To keep feet and stones away from a mower's left blades, we need a shield beside them that moves up and down with the cutter. Datum: ground, midway between the two cutter axes; x left, y to the rear; cutter at its highest.

The blades turn about x = 101.5, y = 0. Their tips reach radius 98 at z = 70, and their screw heads hang down to 67. Above lies a guard plate with its underside at z = 86. From it two posts, 7 mm across, come down to z = 65.5 at (213, -40) and (208, 59), with pilot holes for 3.5 mm screws. Outside is the chassis wall; at z = 83 it runs from x = 227.8 at y = -71 to x = 219.8 at y = 91, and it is wider lower down.

The cutter sinks by 45 mm. Expect wet clippings, thrown grit and scrapes over humps. 50,000 a year.

Two screws hold it and stones strike it, so I want stiffness at little weight: PP-GF30, moulded, 2.5 mm thick.

The base is a flat crescent at z = 63, screwed up against the two posts. Its inner edge follows a circle of radius 106 about the disc's axis, 8 mm outside the blade tips. From its outer edge a wall 2.6 mm thick at its foot and 1.9 at its top rises to z = 83, past the blades' level, and short walls close part of the front and rear ends. They stop 3 mm below the guard plate's level. Toward the chassis the wall keeps about 3 mm, enough to slide past without rubbing.

Base and walls pull in one direction, so the tool needs no slides. There are also two 3 mm holes in the base. At the lowest cut the base hangs 18 mm above the ground, and the heads of its two screws, about 3 mm high, hang at 15 and meet a hump first; I accept scrapes there for the sake of cover beside the blades.

The model, in FreeCAD:

```python
"""Left side shield."""

import math
import FreeCAD as App
import Part
from FreeCAD import Vector

DISC_X = 101.5
SKIN = 2.5
CLEAR = {2.9: 3.2, 3: 3.4, 3.5: 3.9, 4: 4.5, 4.2: 4.6}
Z = Vector(0, 0, 1)


def tan(degrees):
    return math.tan(math.radians(degrees))


def rect(x0, x1, y0, y1):
    return [(x0, y0), (x1, y0), (x1, y1), (x0, y1)]


def outline(corners, z=0, inset=0):
    """A closed wire at height z through counterclockwise corners (x, y) or (x, y, radius), moved inward by inset."""
    points, bends, edges = [Vector(c[0], c[1], z) for c in corners], [], []
    for k, corner in enumerate(points):
        u = (corner - points[k - 1]).normalize()
        v = (points[(k + 1) % len(points)] - corner).normalize()
        turn, middle = math.atan2(u.cross(v).z, u.dot(v)), Z.cross(u + v).normalize()
        p = corner + middle * (inset / math.cos(turn / 2))
        if len(corners[k]) > 2 and corners[k][2]:
            r = max(corners[k][2] - math.copysign(1, turn) * inset, 0.4)
            reach = r * abs(math.tan(turn / 2))
            bends.append((p - u * reach, p + middle * math.copysign(r / math.cos(turn / 2) - r, turn), p + v * reach))
        else:
            bends.append((p,))
    for bend, following in zip(bends, [*bends[1:], bends[0]]):
        if len(bend) > 1:
            edges.append(Part.Arc(*bend).toShape())
        edges.append(Part.LineSegment(bend[-1], following[0]).toShape())
    return Part.Wire(edges)


def prism(corners, z0, z1, draft=0):
    """The outline at z0, narrowing toward z1 by the draft in degrees."""
    if not draft:
        return Part.Face(outline(corners, z0)).extrude(Vector(0, 0, z1 - z0))
    return Part.makeLoft([outline(corners, z0), outline(corners, z1, abs(z1 - z0) * tan(draft))], True, True)


def post(x, y, d, z0, z1):
    """Upright and round: d across, from z0 up to z1."""
    return Part.makeCylinder(d / 2, z1 - z0, Vector(x, y, z0))


GUARD_Z, SHIELD_Z, SHIELD_SCREWS = 86, 63, [(213, -40), (208, 59)]

plan = [(186, -73, 1), (218, -54, 2), (223.5, -44, 2), (218, 66, 2), (208, 70), (207, 81, 1), (197, 81, 1), (196, 0)]
shield = prism(plan, SHIELD_Z, SHIELD_Z + SKIN)
shield = shield.multiFuse([
    prism([(220.8, -43), (223.4, -43), (218.1, 64), (215.5, 64)], SHIELD_Z + 1, GUARD_Z - 3, 1),
    prism([(188, -71.7), (212, -57.4), (210.8, -55.3), (186.8, -69.6)], SHIELD_Z + 1, GUARD_Z - 3, 1),
    prism(rect(198, 206, 78.4, 80.8), SHIELD_Z + 1, GUARD_Z - 3, 1),
]).removeSplitter()
for tool in [
    post(DISC_X, 0, 212, 50, 90).rotated(Vector(DISC_X, 0, 0), Z, 180),
    *[post(x, y, CLEAR[3.5], 50, 70) for x, y in SHIELD_SCREWS], post(213, -26, 3, 50, 70),
    post(209.5, 39, 3, 50, 70),
]:
    shield = shield.cut(tool)

result = shield
Part.show(result)
```
